- Last gear of a small robot's wheel drive. It turns a plain 2 mm steel axle, which must be able to sit centred or pushed to one side.
- Datum: the axle, with z 0 at the end face of a loose 10-tooth gear on the same axle. That gear turns much faster and may rub here.
- Driven at 3.8 to 1 by a 10-tooth pinion, 12.0 mm away: module 0.5, 20°, shift +0.35, present from z 0 to 4.0.
- A wheel 19.6 mm across, on the pinion's axis, ends at z 0.
- A fixed bearing begins at z 5.3.
- 25 mN·m in work, 99 mN·m for a few seconds when a wheel is blocked. Slipping is then better than broken teeth.
- 58 rpm, indoors, lightly greased.
- Quantity: 2,000 a year.

A press fit lets the axle be set anywhere along its length, so the bore is plain. At 1.92 mm, gauged to 1.885–1.95, it is at least 0.05 mm tight on a 2 mm axle. A 2.2 mm hub lengthens the grip to 4.4 mm, including the lead-ins. I estimate slip at 150 mN·m new and 90 aged; this needs a test.

The wheel has 38 teeth with a shift of −0.35, which keeps the 12.0 mm centres. At stall the teeth carry 99 / 9.5 = 10.4 N. Over 1.8 mm of width, with a form factor of 0.28, that is about 41 MPa, acceptable in acetal only for short stalls.

A boss 0.4 mm high takes the rubbing and keeps the wheel away from the neighbouring one. It is 3.8 mm across, which clears that wheel's tips by 0.3 mm.

The gear is moulded. The hub has 1° of draft and a 0.35 mm root radius.

The model, in CadQuery:

```python
"""Output gear. Its long hub is pressed on the plain axle, 0.08 tight, so the axle can be set centred or to one side.
It slips at about 0.15 N m when new and 0.09 when aged, against 0.025 rated. The stalled motor gives 0.099, so a new gear does not slip in a jam, and its teeth must bear that.
Here z 0 is the wheel's face, which lies at z 0.5 in the brief: 0.1 of play and 0.4 of boss come before it."""

from math import acos, cos, pi, radians, sin, tan
import cadquery as cq

MODULE = 0.5
PRESSURE_ANGLE = 20
TOOTH_THINNING = 0.04
WHEEL = (38, -0.35, 19.6, 17.4)
OUTPUT_WHEEL_WIDTH = 1.8  # bears the stalled motor
HUB_D = 5
HUB_LENGTH = 2.2
BOSS_D, BOSS_LENGTH = 3.8, 0.4  # thrust face, 0.3 clear of the neighbouring wheel's tips
ROOT_RADIUS = 0.35  # where hub and boss meet the wheel
DRAFT = 1
TIGHT_BORE = 1.92  # of the output gear
LEAD_IN = 0.3


def polar(radius, angle):
    return radius * cos(angle), radius * sin(angle)


def gear_outline(teeth, shift, tip_d, root_d, phase=0):
    """Involute teeth with round roots. Phase 0 puts a tooth on +x, 0.5 a gap."""
    pressure = radians(PRESSURE_ANGLE)
    base = MODULE * teeth / 2 * cos(pressure)
    root = root_d / 2
    foot = max(base, root + 0.25 * MODULE)
    pitch = 2 * pi / teeth

    def half(radius):
        roll = acos(min(1, base / radius))
        return (pi / 2 + 2 * shift * tan(pressure) - TOOTH_THINNING / MODULE) / teeth + tan(pressure) - pressure - tan(roll) + roll

    radii = [foot + (tip_d / 2 - foot) * k / 4 for k in range(5)]
    outline = cq.Workplane("XY").moveTo(*polar(foot, phase * pitch - half(foot)))
    for k in range(teeth):
        middle = (k + phase) * pitch
        rise = [polar(r, middle - half(r)) for r in radii]
        fall = [polar(r, middle + half(r)) for r in reversed(radii)]
        outline = (
            outline.spline(rise[1:], includeCurrent=True)
            .threePointArc(polar(tip_d / 2, middle), fall[0])
            .spline(fall[1:], includeCurrent=True)
            .threePointArc(polar(root, middle + pitch / 2), polar(foot, middle + pitch - half(foot)))
        )
    return outline.close()


def bore(d, start, end, start_edge=LEAD_IN, end_edge=LEAD_IN):
    """The room of a bore along z, with a chamfer at both mouths."""
    r = d / 2
    return (
        cq.Workplane("XZ")
        .polyline([(0, start), (r + start_edge, start), (r, start + start_edge), (r, end - end_edge), (r + end_edge, end), (0, end)])
        .close()
        .revolve(360, (0, 0, 0), (0, 1, 0))
    )


boss = cq.Workplane("XY").workplane(offset=-BOSS_LENGTH).circle(BOSS_D / 2).extrude(BOSS_LENGTH)
hub = cq.Workplane("XY").workplane(offset=OUTPUT_WHEEL_WIDTH).circle(HUB_D / 2).extrude(HUB_LENGTH, taper=DRAFT)

result = (
    gear_outline(*WHEEL, phase=0.5)
    .extrude(OUTPUT_WHEEL_WIDTH)
    .union(boss)
    .union(hub)
    .edges(cq.selectors.BoxSelector((-HUB_D, -HUB_D, -0.1), (HUB_D, HUB_D, OUTPUT_WHEEL_WIDTH + 0.1), boundingbox=True))
    .fillet(ROOT_RADIUS)
    .cut(bore(TIGHT_BORE, -BOSS_LENGTH, OUTPUT_WHEEL_WIDTH + HUB_LENGTH))
)
```
